- Right-hand propeller for a ducted underwater thruster, three per vehicle: 120 a year.
- Fits over a motor's rotor, a closed drum 35 across and 26 long. Datum: the drum's closed end.
- The drum has two M3 threads, 10 either side of the axis, and four 4.5 mm vents at radius 12, 30 degrees either side of the line square to the screws. The vents must stay open, so that the motor floods and drains.
- The duct's throat narrows to 71.6 across, or 73 in the tail.
- Fixed bodies 39 across stand at both ends: a cone 6 mm behind the drum's closed end, and the motor's base 1.5 mm beyond its open rim.
- Aim: 56 N at rest at 3,600 rpm, with 6 m/s or a little more of pitch speed. The motor is rated at 0.4 N m. It also runs in reverse.
- Sea water, with sand and weed.

Pitch speed sets the blade angle: 105 mm a turn at 60 turns a second is 6.3 m/s, which puts the blade at 37 degrees at radius 22. The diameter is 70, leaving 0.8 mm to the duct, or 1.5 in the tail.

The drum takes up half the diameter, so the blades are short and broad: three of them, 24 to 26 mm of chord over most of the span. Each carries about 19 N some 8.5 mm outside the hub, and at 2.7 mm thick the root sees roughly 10 MPa, which printed PA12 bears. They thin towards the tip. The thrust itself has to be measured.

The hub is a cup with a 1.8 mm wall that slips over the drum with 0.2 to spare, so the drum centres it. Its 3 mm end takes the two screws and repeats the four vents in line. The screws need button heads: these are 1.65 high and clear the fixed cone by 1.35, where cap heads, 3 high, would touch it. Printing makes this twisted shape without a mould.

The model, in CadQuery:

```python
"""Right propeller, about z. The drum's closed end lies at z = -16, and its open rim at z = 10."""

from math import atan2, cos, pi, radians, sin
import cadquery as cq

HUB_R = 19.5
ROTOR_R = 17.5
ROTOR_END = -16
ROTOR_PLATE = 5
ROTOR_RIM = 10
ROTOR_SCREW_R = 10
VENT_D, VENT_R, VENT_BEARINGS = 4.5, 12, (60, 120, 240, 300)  # in line through rotor and propeller hub: air leaves the motor, and brine and sand drain
PROP_R, PROP_PITCH, PROP_WALL, BLADES = 35, 105, 3, 3  # aims, to be measured: at 3600 rpm 56 N at rest, and 33 N at 4 knots with 0.4 N m
BLADE_ROWS = [(15, 20, 3), (22, 24, 2.6), (29, 26, 2.1), (36, 22, 1.7)]  # radius, chord, thickness
X = cq.Vector(1, 0, 0)
Z = cq.Vector(0, 0, 1)


def foil(chord, thick, tail, plane):
    """A streamlined section from its trailing edge at the origin to its nose at +x."""
    side = [(0, tail / 2), (0.4 * chord, 0.39 * thick + 0.11 * tail), (0.7 * chord, thick / 2), (0.88 * chord, 0.42 * thick), (0.97 * chord, 0.25 * thick)]
    points = [*side, (chord, 0), *[(u, -v) for u, v in side[::-1]]]
    return (
        cq.Workplane(plane)
        .spline(points, parameters=[0, 4, 7, 9, 10.2, 11, 11.8, 13, 15, 18, 22])
        .close()
        .val()
    )


def vents(body):
    """Cuts the vent holes through the closed end of the propeller's hub."""
    points = [(VENT_R * cos(radians(a)), VENT_R * sin(radians(a))) for a in VENT_BEARINGS]
    return body.cut(
        cq.Workplane("XY", origin=(0, 0, ROTOR_END - PROP_WALL))
        .pushPoints(points)
        .circle(VENT_D / 2)
        .extrude(PROP_WALL + ROTOR_PLATE)
    )


sections = []
for r, chord, thick in BLADE_ROWS:
    angle = atan2(PROP_PITCH, 2 * pi * r)
    along = cq.Vector(0, cos(angle), sin(angle))
    sections.append(foil(chord, thick, 1, cq.Plane(X * r - along * (chord / 2) - Z, along, X)))
blade = cq.Workplane(obj=cq.Solid.makeLoft(sections))

propeller = (
    cq.Workplane("XY", origin=(0, 0, ROTOR_END - PROP_WALL))
    .circle(HUB_R)
    .extrude(ROTOR_RIM - ROTOR_END + PROP_WALL)
)
for i in range(BLADES):
    propeller = propeller.union(blade.rotate((0, 0, 0), (0, 0, 1), 20 + i * 360 / BLADES))
propeller = propeller.intersect(cq.Workplane("XY").circle(PROP_R).extrude(30, both=True))
propeller = propeller.cut(
    cq.Workplane("XY", origin=(0, 0, ROTOR_END)).circle(ROTOR_R + 0.2).extrude(40)
)
propeller = propeller.cut(
    cq.Workplane("XY")
    .pushPoints([(ROTOR_SCREW_R, 0), (-ROTOR_SCREW_R, 0)])
    .circle(1.7)
    .extrude(30, both=True)
)
propeller = vents(propeller)

result = propeller
```
